Ten spray nozzles on a greenhouse fogger draw liquid from one distributor on the floor of its duct. It must give ten G1/8 outlets in a row, all facing forwards, for push-in fittings 13 across flats, with a G3/8 inlet at one end and a G3/8 flushing opening at the other. Two upright M4 studs, 38 long and 208 apart, hold it down; their axes are 7 behind the face with the outlets. Flow is about 15 litres an hour at 0.6 bar, of water or pesticide. The duct is 448 wide, and a strainer and valve need room beside the inlet. One machine takes one; we build 100.

Pesticide stands in this piece between runs, so I choose stainless, and 303 because nearly all the work is drilling and tapping. A bar of 30 × 35 is sawn to 240, which leaves about 100 on each side of the duct for strainer and plug.

A 12 mm gallery is drilled from both ends, so no drill has to run the full length. At 15 litres an hour its bore costs no pressure worth counting, and with both ends open it can be flushed straight through.

The outlets are 20 apart. The fittings measure 15 over their corners, so 5 remains between them for turning. The gallery lies 21 behind the outlet face, which leaves room for the threads and for the two 4.5 mm stud holes to pass in front of it. Solid stainless is heavy, about 1.7 kg, and that is the price of plain bar.

The part in FreeCAD (millimetres):

```python
"""Liquid manifold, drawn standing on its outlet face: in the duct, z (UP here) points to the rear and y upwards."""

import FreeCAD as App
import Part
from FreeCAD import Vector

UP = Vector(0, 0, 1)
NEAR = Vector(0, -1, 0)
SIDES = (-1, 1)
G18, G18_CORE = 9.73, 8.8  # ISO 228 G1/8
G38, G38_CORE = 16.66, 15.25  # ISO 228 G3/8
CLEAR = {3: 3.4, 4: 4.5, 5: 5.5, 6: 6.6, 8: 9}  # ISO 273 medium
BLOCK_W, BLOCK_H, GALLERY_D, GALLERY_UP = 30, 35, 12, 21  # the outlets lie in the narrow face
LIQUID_L = 240
LIQUID_PITCH = 20
LIQUID_STUD_Y = 104
LIQUID_STUD_IN = 7
LIQUID_OUTLETS = [(k - 4.5) * LIQUID_PITCH for k in range(10)]


def hole(at, along, d, depth):
    """A drilled hole, with the drill's point beyond its depth."""
    shank = Part.makeCylinder(d / 2, depth, at, along)
    point = Part.makeCone(d / 2, 0, 0.3 * d, at + along * depth, along)
    return shank.fuse(point)


def port(at, along, depth, tap_depth, size=(G18, G18_CORE)):
    """A core hole, opened to the thread's diameter over the tapped depth."""
    tap, core = size
    return hole(at, along, core, depth).fuse(Part.makeCylinder(tap / 2, tap_depth, at, along))


def manifold_holes(length, outlets):
    """A gallery along x with a G3/8 port at each end, and G1/8 outlets in the face at z = 0."""
    holes = [hole(Vector(-length / 2, 0, GALLERY_UP), Vector(1, 0, 0), GALLERY_D, length + 1)]
    for side in SIDES:
        at, along = Vector(side * length / 2, 0, GALLERY_UP), Vector(-side, 0, 0)
        holes.append(port(at, along, 13, 10.5, (G38, G38_CORE)))
    for x in outlets:
        at = Vector(x, 0, 0)
        holes += [hole(at, UP, 6, GALLERY_UP - 2), port(at, UP, 8.5, 6.5)]
    return holes


holes = manifold_holes(LIQUID_L, LIQUID_OUTLETS)
for side in SIDES:
    at = Vector(side * LIQUID_STUD_Y, BLOCK_W / 2, LIQUID_STUD_IN)
    holes.append(hole(at, NEAR, CLEAR[4], BLOCK_W + 1))

block = Part.makeBox(LIQUID_L, BLOCK_W, BLOCK_H, Vector(-LIQUID_L / 2, -BLOCK_W / 2, 0))
for cutter in holes:
    block = block.cut(cutter)

result = block.removeSplitter()
Part.show(result)
```
